We need the arm that carries the pressure pad of a welding-fixture clamp. Take the shaft's axis as x 0, y 0, and z 0 at the underside of the arm's hub; the arm points to −x.

The shaft ends in a square, 20 mm across flats at z 0, tapering 2 degrees a side over 14 mm, with an M6 thread in its end. Its corners are turned down to 25 mm across at z 0 and 24.1 mm at the tip, and its flats run on 1 mm below z 0. An M6 x 16 screw pulls the arm on, over a washer 17.8 mm across and 2.5 mm thick. There must be no play, and fitters must be able to get the arm off again.

The pad bolts to a face at y −10.75 with an M6 screw at x −66.5, z 10.25, between two 6 mm dowels 15 mm either side. It pushes back with 4.4 kN, which is 290 N m at the shaft. The housing below reaches z −5.75. Spatter lands on everything. Quantity: 2,000 a year.

The square works the socket hardest: 290,000 / (4 x 7² / 3 x 14) is about 320 MPa at the edges of the flats. That calls for a tempered alloy steel, 42CrMo4. At 2,000 a year a forging die pays, and the bar comes out near its shape with 5 degrees of draft.

The hub is 32 mm wide, which leaves 6.4 mm beside the socket at the parting line and 4.6 mm at the socket's mouth, where the lead-in takes 0.5 mm. Bending just ahead of the socket is 4.4 kN x 56.5 mm over about 3,300 mm³, or 75 MPa. The blade is narrower and flares into the hub.

The socket is 15 mm deep for a 14 mm square, so its floor stays 1 mm clear and the screw draws the taper tight. A socket wider than the square by 1 x 2 x tan 2°, or 0.07 mm, would use up that millimetre and leave play, so the tolerances of the two widths together must stay below that. Two M4 threads in the hub take a puller, because a taper does not let go by hand. Only the hub faces, the pad's face, the end and the holes are cut. The rest is painted.

CAD program (CadQuery, mm):

```python
"""Arm."""

import math
import cadquery as cq

M4 = (4, 0.7)
M6 = (6, 1)
LEAD_IN = 0.5
SQUARE = 20
SQUARE_TAPER = 2
SQUARE_L = 14
ARM_REACH, ARM_TAIL, ARM_W, ARM_CORNER, ARM_DRAFT, ARM_EDGE_R = 89, 18, 32, 6, 5, 1.5
HUB_T, HUB_RELIEF, HUB_FRONT = 20.5, 1, -16
TOOL_FACE_Y, TOOL_FACE_END, TOOL_HOLE_X, TOOL_PITCH, TOOL_DOWEL = -10.75, -34, -66.5, 15, 6
BLADE_Y, FLARE_FROM, FLARE_TO, FLARE_R = -12.5, -32, -19, 10  # the forged blade flares into the hub
SOCKET_DEEP, SOCKET_R, SOCKET_FLOOR_R = SQUARE_L + 1, 2.5, 0.5  # the floor stays clear, so that the screw draws the taper tight
SEAT_D, SEAT_DEEP, ARM_HOLE = 18, 2.5, 6.6
PULLER_AT = 11.3
PULLER_TAP, PULLER_DRILL = 6, 8  # M4
PULLERS = [(s * PULLER_AT, -s * PULLER_AT) for s in (-1, 1)]


def tapped_hole(thread, tapped, deep, point=140):
    """What a drill and a tap take away, from z = 0 downward."""
    top = thread[0] / 2
    r = round((thread[0] - thread[1]) * 20) / 40
    tip = deep + r / math.tan(math.radians(point / 2))
    return (
        cq.Workplane("XZ")
        .polyline([(0, 0), (top, 0), (top, -tapped), (r, -tapped), (r, -deep), (0, -tip)])
        .close()
        .revolve(360, (0, 0, 0), (0, 1, 0))
    )


def arm_forging(reach=ARM_REACH + 4):
    """The forged bar, parted at half its thickness."""
    half, side = HUB_T / 2 + HUB_RELIEF, ARM_W / 2
    corners = [
        (-reach, BLADE_Y),
        (FLARE_FROM, BLADE_Y),
        (FLARE_TO, -side),
        (ARM_TAIL, -side),
        (ARM_TAIL, side),
        (-reach, side),
    ]
    flare = cq.selectors.BoxSelector((FLARE_FROM - 1, -side - 1, -1), (FLARE_TO + 1, BLADE_Y + 1, 1))
    outline = (
        cq.Sketch()
        .polygon(corners + corners[:1])
        .vertices(flare)
        .fillet(FLARE_R)
        .reset()
        .vertices("<X or >X")
        .fillet(ARM_CORNER)
        .reset()
    )
    return (
        cq.Workplane("XY", origin=(0, 0, HUB_T / 2))
        .placeSketch(outline)
        .extrude(half, taper=ARM_DRAFT)
        .faces(">Z")
        .edges()
        .fillet(ARM_EDGE_R)
        .mirror("XY", (0, 0, HUB_T / 2), union=True)
    )


arm = arm_forging().cut(
    cq.Workplane("XY", origin=(-ARM_REACH - ARM_W, 0, HUB_T / 2))
    .box(ARM_W, 2 * ARM_W, 2 * HUB_T, centered=(False, True, True))
)

# Hub faces and tooling face
for z in (-HUB_RELIEF, HUB_T + HUB_RELIEF):
    arm = arm.cut(
        cq.Workplane("XY", origin=(HUB_FRONT, 0, z))
        .box(2 * ARM_W, 2 * ARM_W, 2 * HUB_RELIEF, centered=(False, True, True))
    )
arm = arm.cut(
    cq.Workplane("XY", origin=(TOOL_FACE_END - ARM_REACH, TOOL_FACE_Y - ARM_W, HUB_T / 2))
    .box(ARM_REACH, ARM_W, 2 * HUB_T, centered=(False, False, True))
)

# Socket for the tapered square, screw seat and puller threads
socket = (
    cq.Workplane("XY")
    .placeSketch(cq.Sketch().rect(SQUARE, SQUARE).vertices().fillet(SOCKET_R).reset())
    .extrude(SOCKET_DEEP, taper=SQUARE_TAPER)
    .faces(">Z")
    .edges()
    .fillet(SOCKET_FLOOR_R)
)
mouth = cq.selectors.BoxSelector((-SQUARE / 2 - 1, -SQUARE / 2 - 1, -0.1), (SQUARE / 2 + 1, SQUARE / 2 + 1, 0.1))
arm = (
    arm.cut(socket)
    .edges(mouth)
    .chamfer(LEAD_IN)
    .copyWorkplane(cq.Workplane("XY", origin=(0, 0, HUB_T)))
    .pushPoints([(0, 0)])
    .cboreHole(ARM_HOLE, SEAT_D, SEAT_DEEP)
)
for x, y in PULLERS:
    arm = arm.cut(tapped_hole(M4, PULLER_TAP, PULLER_DRILL).translate((x, y, HUB_T)))

# Tooling holes: M6 between two 6 H7 dowel holes
tool_face = cq.Workplane("XZ", origin=(TOOL_HOLE_X, TOOL_FACE_Y, HUB_T / 2))
arm = (
    arm.copyWorkplane(tool_face)
    .pushPoints([(0, 0)])
    .cskHole(M6[0], M6[0] + 2 * LEAD_IN, 90)
    .copyWorkplane(tool_face)
    .pushPoints([(-TOOL_PITCH, 0), (TOOL_PITCH, 0)])
    .cskHole(TOOL_DOWEL, TOOL_DOWEL + 2 * LEAD_IN, 90)
)

result = arm
```
